This part guides a 5.9 mm bicycle chain between rings 39.8 and 47.3 mm outboard of the seat tube's axis, leaving it 9 to 14 mm of free width. From that axis at the clamp's mid-height, with the cage at its inner stop, an upper link eye lies 37.5 mm outboard, 13.1 mm down and 5.9 to 21.6 mm behind; a lower eye with its spring lies 23.5 mm outboard, 31.1 mm down and 5.9 to 24.1 mm behind; both turn on 3.96 mm rivets that step down to 3.5 mm tails, the upper one put in from the front and the lower one from behind, and the 53-tooth outer ring, centred on the tube's line, tops out 36 mm down. It must take 60 N sideways from the chain and 150 N between the pivots for 100,000 shifts in grit and salt, clear a crank arm 60 mm outboard after moving out 10.2 mm, and be made 100,000 times a year.

The outer plate has to fit between the ring and the crank arm, so I use 1.2 mm steel. Its outside is at 47.5 mm and reaches 57.7 mm. One DC01 strip makes the whole cage: pierced and embossed flat in a progressive die, closed over mandrels, case-hardened against chain wear and chromed.

The plates stand 13.8 mm apart. A 1.5 mm step outside and 1.6 mm pads inside push the chain and leave 10.7 mm. The lower outer edge follows the ring. The tail crosses under the chain and laps the inner plate, where a rivet closes it.

Four bent ears hold the two rivets, 0.2 mm clear of the eyes. The 150 N runs through the lower pair, so the rear one continues up the inner plate as a 13 mm flange, and the front one's slot ends in a 1.2 mm round. The bridge's rear edge stays the place to watch in the endurance test.

The part in FreeCAD (millimetres):

```python
"""Cage."""

import math

import FreeCAD as App
import Part
from FreeCAD import Vector


def sin(angle):
    return math.sin(math.radians(angle))


def cos(angle):
    return math.cos(math.radians(angle))


def tan(angle):
    return math.tan(math.radians(angle))


LINK_L, LINK_LOW = 17, 12
A = Vector(-34, 0, 3.5)
D = A + Vector(14, 0, -18)  # A and D are the links' fixed pivots, B and C their eyes in the cage
HANG = Vector(-sin(LINK_LOW), 0, -cos(LINK_LOW))
B, C = A + HANG * LINK_L, D + HANG * LINK_L
RIVET_HOLE_D = 4.05
TAIL_HOLE_D = 3.6
T, BEND_R, K, STEP_H, PAD_H = 1.2, 1, 0.38, 1.5, 1.6
OUTER_X, INNER_X, BRIDGE_Z, SHOULDER = -47.5, -32.5, -18.3, 2.5
EAR_FRONT, EAR_R, RELIEF = 4.5, 4, 1.3
UPPER_EAR_REAR = 23  # the upper eye's rear face, 0.2 mm of play and the ear's thickness
LOWER_EAR_REAR, FLANGE_Z = 25.5, -22.2  # this ear runs up the inner plate as a flange and stiffens it
EAR_WAIST, WAIST_R = 1.2, 1.2  # the lower front ear is waisted at its root, so that its slot ends in a wide round
TAIL_RIVET = Vector(INNER_X - T, 65.5, -66)


def outline(corners):
    """A flat face with rounded corners."""
    arcs = []
    for before, (x, y, r), after in zip(corners[-1:] + corners, corners, corners[1:] + corners[:1]):
        corner = Vector(x, y, 0)
        back, ahead = ((Vector(c[0], c[1], 0) - corner).normalize() for c in (before, after))
        half = math.degrees(back.getAngle(ahead)) / 2
        reach = r / tan(half)
        middle = corner + (back + ahead).normalize() * (r / sin(half) - r)
        arcs.append((corner + back * reach, middle, corner + ahead * reach))
    edges = []
    for previous, (start, middle, end) in zip(arcs[-1:] + arcs, arcs):
        edges.append(Part.makeLine(previous[2], start))
        edges.append(Part.Arc(start, middle, end).toShape())
    return Part.Face(Part.Wire(edges))


def rod(start, way, d, length):
    return Part.makeCylinder(d / 2, length, start, way)


def bore(at, d, y0, y1):
    """A cylinder along Y."""
    return rod(Vector(at.x, y0, at.z), Vector(0, 1, 0), d, y1 - y0)


def axes(origin, along):
    """A placement in the flat, with its X axis along a bend line."""
    return App.Placement(origin, App.Rotation(Vector(0, 0, 1), math.degrees(math.atan2(along.y, along.x))))


def moved(shape, place):
    shape = shape.copy()
    shape.Placement = place * shape.Placement
    return shape


def allowance(angle, r=BEND_R):
    return math.radians(abs(angle)) * (r + K * T)


def deduction(angle, r=BEND_R):
    """By how much the flat is shorter than the two outside faces."""
    return 2 * (r + T) * tan(abs(angle) / 2) - allowance(angle, r)


def on_bridge(x):
    return BRIDGE_Z - SHOULDER + SHOULDER / sin(45) - 2 * deduction(45) + x - OUTER_X - SHOULDER


def on_inner(z):
    return on_bridge(INNER_X + T) - deduction(90) + BRIDGE_Z - z


def inner(*corners):
    """Points (Y, Z) of the inner plate, in the flat."""
    return [(y, on_inner(z), *rest) for y, z, *rest in corners]


SHOULDER_LINES = BRIDGE_Z - SHOULDER - deduction(45) / 2, on_bridge(OUTER_X + SHOULDER) + deduction(45) / 2
INNER_LINE = on_bridge(INNER_X + T) - deduction(90) / 2
UPPER_REACH = B.z - BRIDGE_Z + T + EAR_R - deduction(90) / 2  # from an ear's bend line to its tip
LOWER_REACH = C.x - INNER_X + EAR_R - deduction(90) / 2
UPPER_LINES = EAR_FRONT + deduction(90) / 2, UPPER_EAR_REAR - deduction(90) / 2
LOWER_LINES = EAR_FRONT + T - deduction(90) / 2, LOWER_EAR_REAR - deduction(90) / 2
UPPER_V, LOWER_V, FLANGE_V = on_bridge(B.x), on_inner(C.z), on_inner(FLANGE_Z)
ROOT = allowance(90) / 2 + 0.6  # how far a relief runs past a bend line
STEP = axes(Vector(3.5, -29.5, 0), Vector(-cos(57), sin(57), 0))
STEP_ANGLE = 30
STEP_RUN = STEP_H / sin(STEP_ANGLE) - deduction(STEP_ANGLE) + T * tan(STEP_ANGLE / 2)
TAB = axes(Vector(-5, -21.8, 0), Vector(cos(21), sin(21), 0))
TAB_ANGLE, TAB_W = 100, 6.6
TAIL = axes(Vector(85.5, -72, 0), Vector(-cos(15), -sin(15), 0))
TAIL_LEAN, TAIL_LEAN_AT, TAIL_DROP, TAIL_W = 7, -30, 10, 8.5
TAIL_ANGLES = 90 - TAIL_LEAN - TAIL_DROP, 90 + TAIL_DROP
TAIL_BRIDGE = (INNER_X - OUTER_X - (deduction(TAIL_ANGLES[0]) / 2 - TAIL_LEAN_AT) * sin(TAIL_LEAN)) / cos(TAIL_DROP)
TAIL_LINE = TAIL_BRIDGE - sum(map(deduction, TAIL_ANGLES)) / 2
TAIL_BOTTOM = TAIL_LEAN_AT + (deduction(TAIL_ANGLES[0]) / 2 - TAIL_LEAN_AT) * cos(TAIL_LEAN) + TAIL_BRIDGE * sin(TAIL_DROP)
FLARE, FLARE_ANGLE = ((-10.3, -31.5), (-0.5, -53.5)), 40


def flat(frame, *corners):
    """Points along and across a slanted bend line, in the flat."""
    points = []
    for u, v, *rest in corners:
        point = frame.multVec(Vector(u, v, 0))
        points.append((point.x, point.y, *rest))
    return points


def lap(*corners):
    """Points (Y, Z) of the tail's lap, in the flat."""
    local = flat(TAIL.inverse(), *corners)
    return flat(TAIL, *[(u, TAIL_LINE - deduction(TAIL_ANGLES[1]) / 2 + TAIL_BOTTOM - v, *rest) for u, v, *rest in local])


def ear(line, reach, v, way, r=EAR_R):
    """The round tip of an ear, counter-clockwise."""
    return [(line + way * reach, v - way * r, r - 0.1), (line + way * reach, v + way * r, r - 0.1)]


CAGE_OUTLINE = [
    # the outer plate's lower edge follows a 53-tooth chainring about the tube's axis
    (-5.5, -34.7, 2), (10.5, -34.7, 60), (29.5, -38.2, 80), (52.5, -47.5, 80), (69.5, -58.7, 60),
    # tail and lap
    *flat(TAIL, (0, -1.2, 0.6), (0, TAIL_LINE + 2.6, 0.6), (RELIEF, TAIL_LINE + 2.6, 0.6), (RELIEF, TAIL_LINE - 2, 1)),
    *lap((70.5, -73.8, 6), (59, -68.3, 4), (62, -59.8, 4), (76.5, -64.7, 10)),
    *flat(TAIL, (2.5 - TAIL_W, TAIL_LINE + 3, 2), (2.5 - TAIL_W, TAIL_LINE - 1.8, 1), (-TAIL_W, 1.8, 1), (-TAIL_W, -1.8, 2)),
    # the outer plate's upper edge, and both rear ears
    (75.5, -56.2, 60), (53.5, -42.2, 80), (29.5, -30.3, 6), (UPPER_LINES[1] - ROOT, -20, 1),
    (UPPER_LINES[1] - ROOT, UPPER_V - EAR_R, 0.6), *ear(UPPER_LINES[1], UPPER_REACH, UPPER_V, 1), (UPPER_LINES[1] - ROOT, UPPER_V + EAR_R, 0.6),
    (UPPER_LINES[1] - ROOT, FLANGE_V, 2),
    (LOWER_LINES[1] + ROOT + 1, FLANGE_V, 1), *ear(LOWER_LINES[1], LOWER_REACH, LOWER_V, 1), (LOWER_LINES[1] - ROOT, LOWER_V + EAR_R, 0.6),
    # inner plate
    *inner((LOWER_LINES[1] - ROOT, -38.8, 2), (44.5, -48, 60), (72.5, -63.3, 5), (68.5, -72.8, 5), (44.5, -60, 80), (22.5, -53.5, 50), (-3.5, -52, 9),
           (-12.5, -34.1, 1), (-8, -31.8, 3), (-5.8, -28.7, 3), (0.9, -23.7, 5)), (UPPER_LINES[0] + ROOT, INNER_LINE + 2, 1),
    # upper front ear and its relief
    (UPPER_LINES[0] + ROOT, UPPER_V + EAR_R, 0.6), *ear(UPPER_LINES[0], UPPER_REACH, UPPER_V, -1), (UPPER_LINES[0] + ROOT, UPPER_V - EAR_R, 0.6),
    (UPPER_LINES[0] + ROOT, UPPER_V - EAR_R - RELIEF, 0.6), (4.7, UPPER_V - EAR_R - RELIEF, 0.6),
    # nose and tab
    (4.7, -20, 1.5), (6.8, -22.5, 2), (3.3, -25.5, 4),
    *flat(TAB, (0, -2, 0.6), (0, 1.5, 1), (-7.5, 11, 3), (-11.5, 10.3, 0.6), (-TAB_W, 1.5, 1), (-TAB_W, -2, 1))]
SLOT_END = LOWER_LINES[0] - ROOT
EAR_SLOT = [(SLOT_END, LOWER_V + EAR_R + RELIEF, 0.6), *ear(LOWER_LINES[0], LOWER_REACH + RELIEF, LOWER_V, 1, EAR_R + RELIEF)[::-1],
            (SLOT_END, LOWER_V - EAR_R - RELIEF, WAIST_R), (SLOT_END, LOWER_V - EAR_R + EAR_WAIST, WAIST_R),
            (LOWER_LINES[0] + ROOT, LOWER_V - EAR_R + EAR_WAIST, 2), (LOWER_LINES[0] + ROOT + 2, LOWER_V - EAR_R, 2),
            *ear(LOWER_LINES[0], LOWER_REACH, LOWER_V, 1), (SLOT_END, LOWER_V + EAR_R, 0.6)]
PADS = [((20, -33.1), -12.5, 24, 1.2, 0.5, STEP_H),  # the step along the outer plate keeps a narrow rim at the edge
        (inner((14, -44.8))[0], 8, 10.5, 5.4, 2.2, PAD_H), (inner((35.5, -51.8))[0], 20, 20, 2.4, 1.1, PAD_H)]
BENDS = [
    (*flat(STEP, (-8, 0), (8, 0)), STEP_ANGLE), (*flat(STEP, (-8, STEP_RUN), (9, STEP_RUN)), -STEP_ANGLE),
    (*flat(TAB, (-TAB_W - 1, 0), (1, 0)), TAB_ANGLE),
    (*flat(TAIL, (14, TAIL_LEAN_AT), (32, TAIL_LEAN_AT)), TAIL_LEAN),
    (*flat(TAIL, (-TAIL_W - 1, 0), (1, 0)), TAIL_ANGLES[0]), (*flat(TAIL, (-TAIL_W - 1, TAIL_LINE), (1, TAIL_LINE)), TAIL_ANGLES[1]),
    *(((3.5, v), (UPPER_EAR_REAR, v), 45) for v in SHOULDER_LINES), ((5.5, INNER_LINE), (22, INNER_LINE), 90),
    ((UPPER_LINES[0], UPPER_V - EAR_R - 0.5), (UPPER_LINES[0], UPPER_V + EAR_R + 0.5), -90),
    ((UPPER_LINES[1], UPPER_V + EAR_R + 0.5), (UPPER_LINES[1], UPPER_V - EAR_R - 0.5), -90),
    *(((u, LOWER_V + EAR_R + 0.5), (u, v - 0.5), -90) for u, v in zip(LOWER_LINES, (LOWER_V - EAR_R, FLANGE_V))),
    (*inner(*FLARE), -FLARE_ANGLE)]
FLAT_PLACE = App.Placement(Vector(OUTER_X, 0, 0), App.Rotation(Vector(0, 1, 0), Vector(0, 0, 1), Vector(1, 0, 0), "ZXY"))


def bent(angle, share):
    """The move of the metal a share of the way through a bend that runs along X."""
    axis = Vector(0, -allowance(angle) / 2, T + BEND_R if angle > 0 else -BEND_R)
    turn = App.Placement(Vector(0, 0, 0), App.Rotation(Vector(1, 0, 0), angle * share), axis)
    return turn * App.Placement(Vector(0, -allowance(angle) * share, 0), App.Rotation())


def folded(blank, sheet):
    """The sheet's panels, each turned about the bends before it, and the bends between them."""
    lines = []
    for p, q, angle in BENDS:
        p, q = Vector(*p, 0), Vector(*q, 0)
        lines.append((axes((p + q) * 0.5, q - p), (q - p).Length, angle))
    strips = []
    for line, length, angle in lines:
        width = allowance(angle)
        strips.append(moved(Part.makeBox(length, width, 3 * T, Vector(-length / 2, -width / 2, -1.5 * T)), line))
    panels = sheet.cut(strips).Solids
    up = Vector(0, 0, T)
    moves, corners = {}, []
    for line, length, angle in lines:
        cuts = {}
        for share in (0, 0.25, 0.5, 0.75, 1):
            y = allowance(angle) * (share - 0.5)
            across = Part.makeLine(line.multVec(Vector(-length / 2, y, 0)), line.multVec(Vector(length / 2, y, 0)))
            edge = blank.common(across).Edges[0]
            cuts[share] = edge.valueAt(edge.FirstParameter), edge.valueAt(edge.LastParameter)
        middles = [Part.Vertex((cuts[share][0] + cuts[share][1]) * 0.5) for share in (0, 1)]
        fixed, turning = [next(i for i, panel in enumerate(panels) if panel.distToShape(middle)[0] < 0.01) for middle in middles]
        move = moves.setdefault(fixed, FLAT_PLACE) * line
        moves[turning] = move * bent(angle, 1) * line.inverse()
        sections = []
        for share, (p, q) in cuts.items():
            place = move * bent(angle, share) * line.inverse()
            sections.append(Part.makePolygon([place.multVec(point) for point in (p, q, q + up, p + up, p)]))
        corners.append(Part.makeLoft(sections, True, False, False, 8))
    return [moved(panels[i], move) for i, move in moves.items()] + corners


def raised(length, width, corner, height):
    """A pad with 45 degree flanks above Z = 0, and a short straight root below."""
    x, y, r = length / 2 + height, width / 2 + height, corner + height
    profile = outline([(-x, -y, r), (x, -y, r), (x, y, r), (-x, y, r)])
    pad = profile.translated(Vector(0, 0, -T / 2)).extrude(Vector(0, 0, T / 2 + height))
    top = max(pad.Faces, key=lambda face: face.CenterOfMass.z)
    return pad.makeChamfer(height, top.Edges)


blank = outline(CAGE_OUTLINE).cut(outline(EAR_SLOT)).Faces[0]
sheet = blank.extrude(Vector(0, 0, T))
for middle, angle, length, width, corner, height in PADS:
    pad = raised(length, width, corner, height).rotated(Vector(0, 0, 0), Vector(0, 0, 1), angle)
    sheet = sheet.fuse(pad.translated(Vector(*middle, T))).cut(pad.translated(Vector(*middle, 0)))
panels = folded(blank, sheet)
cage = panels[0].multiFuse(panels[1:]).removeSplitter()
for tool in (
    bore(B, TAIL_HOLE_D, 0, 25), bore(B, RIVET_HOLE_D, 0, 10), bore(C, TAIL_HOLE_D, 0, 30), bore(C, RIVET_HOLE_D, 10, 30),  # ears
    rod(TAIL_RIVET - Vector(T, 0, 0), Vector(1, 0, 0), TAIL_HOLE_D, 4 * T),  # lap
):
    cage = cage.cut(tool)

result = cage
Part.show(result)
```
